A plug-in crank module holds its gears in a metal block inside a plastic base. This part lies under the base and carries the block's twist to the machine's three posts. z = 0 is the module's foot; positions are from the input axis.

- The block's flat face is at z = 4, with M4 threads at (±25, ±10). A round boss, 29 mm across, projects from it to z = 0.
- The block's face, 62 × 34 mm, reaches down through the base's floor, which is 3 mm thick. The floor is gripped between the part and the block's two ends, which overhang the face by 10 mm at z = 7.
- The posts stand in plastic sleeves, 17.1 mm outside, at (±27, -25.5) and (0, 37).
- Twist: 22 N·m, both ways.
- A release slot, 10.8 mm wide, runs in from the front edge to y = -39.7 and must stay open.
- The foot stands on a flat floor, so nothing may project below z = 0. Room across: 90 mm.
- 1,500 a year.

22 N·m shared by three posts at a radius of 37 mm is about 200 N each. The plate bears on the sleeves with its edges, so 4 mm of thickness and the 13 mm of notch depth that the rounded corners leave give 200 / (4 × 13) = 3.8 MPa, which the plastic can stand.

It is a flat part with an irregular outline, so it is laser-cut from 5052-H32 sheet; only the screw seats need a drill press. The outline is an 89 mm disc with three round notches of 8.7 mm radius. They leave 0.14 mm round the sleeves, enough to assemble without much rattle. A notch 14 mm wide at the front keeps the release slot free.

The 29.2 mm hole fits over the block's boss and centres the plate. Four countersunk M4 screws pull plate and block together with the floor between them. Their heads sit flush, since the plate stands on the machine.

CAD program (FreeCAD, mm):

```python
"""Carrier plate. The gear carrier is screwed to it, metal on metal, with the base's floor between them."""

import math
import FreeCAD as App
import Part
from FreeCAD import Vector

SPIGOT_D = 95
PLATE_T = 4
POSTS = [(-27, -25.5), (27, -25.5), (0, 37)]
BLOCK_SCREWS = [(sx * 25, sy * 10) for sx in (-1, 1) for sy in (-1, 1)]
CLEAR = {3: 3.4, 4: 4.5, 5: 5.5, 6: 6.6}


def arc(start, end, centre, radius):
    """The shorter arc from start to end."""
    middle = centre + ((start + end) * 0.5 - centre).normalize() * radius
    return Part.Arc(start, middle, end).toShape()


def countersunk(places, m, z0, z1):
    """ISO 10642 seats at z0, with z1 above it."""
    tools = []
    for x, y in places:
        at = Vector(x, y, z0)
        tools.append(Part.makeCylinder(CLEAR[m] / 2, z1 - z0, at))
        tools.append(Part.makeCone(2.24 * m / 2, CLEAR[m] / 2, 1.12 * m - CLEAR[m] / 2, at))
    return tools


def carrier_plate_outline(play=0.0):
    """Its notches bear on the feet of the posts' tubes; the front one leaves the release button's slot free."""
    origin = Vector(0, 0, 0)
    rim_r = SPIGOT_D / 2 - 3 + play
    post_r = 8.7 - play
    round_r = 1.5 + play
    inner_r = rim_r - round_r  # the centres of the rounded tips lie on this circle

    # front notch
    half_w = 7 - play
    notch_y = -SPIGOT_D / 2 + 10 - play
    corner_r = 2 - play
    tip_x = half_w + round_r
    tip_y = -math.sqrt(inner_r ** 2 - tip_x ** 2)
    left_tip, right_tip = Vector(-tip_x, tip_y, 0), Vector(tip_x, tip_y, 0)
    left_rim, right_rim = left_tip * (rim_r / inner_r), right_tip * (rim_r / inner_r)

    # counterclockwise round the rim, from the front notch
    edges = []
    start = right_rim
    for x, y in (POSTS[1], POSTS[2], POSTS[0]):
        post = Vector(x, y, 0)
        distance = post.Length
        out = post * (1 / distance)
        side = Vector(-out.y, out.x, 0)
        along = (inner_r ** 2 - (post_r + round_r) ** 2 + distance ** 2) / (2 * distance)
        across = math.sqrt(inner_r ** 2 - along ** 2)
        tips = [out * along - side * across, out * along + side * across]
        rims = [tip * (rim_r / inner_r) for tip in tips]
        feet = [post + (tip - post) * (post_r / (post_r + round_r)) for tip in tips]
        edges += [
            arc(start, rims[0], origin, rim_r),
            arc(rims[0], feet[0], tips[0], round_r),
            Part.Arc(feet[0], post - out * post_r, feet[1]).toShape(),
            arc(feet[1], rims[1], tips[1], round_r),
        ]
        start = rims[1]

    a = Vector(-half_w, tip_y, 0)
    b = Vector(-half_w, notch_y - corner_r, 0)
    c = Vector(-half_w + corner_r, notch_y, 0)
    d = Vector(half_w - corner_r, notch_y, 0)
    e = Vector(half_w, notch_y - corner_r, 0)
    f = Vector(half_w, tip_y, 0)
    edges += [
        arc(start, left_rim, origin, rim_r),
        arc(left_rim, a, left_tip, round_r),
        Part.LineSegment(a, b).toShape(),
        arc(b, c, Vector(c.x, b.y, 0), corner_r),
        Part.LineSegment(c, d).toShape(),
        arc(d, e, Vector(d.x, e.y, 0), corner_r),
        Part.LineSegment(e, f).toShape(),
        arc(f, right_rim, right_tip, round_r),
    ]
    return Part.Face(Part.Wire(edges))


drilled = True

plate = carrier_plate_outline().extrude(Vector(0, 0, PLATE_T))
plate = plate.cut(Part.makeCylinder(29.2 / 2, PLATE_T))
if drilled:
    for tool in countersunk(BLOCK_SCREWS, 4, 0, PLATE_T):
        plate = plate.cut(tool)

result = plate.removeSplitter()
Part.show(result)
```
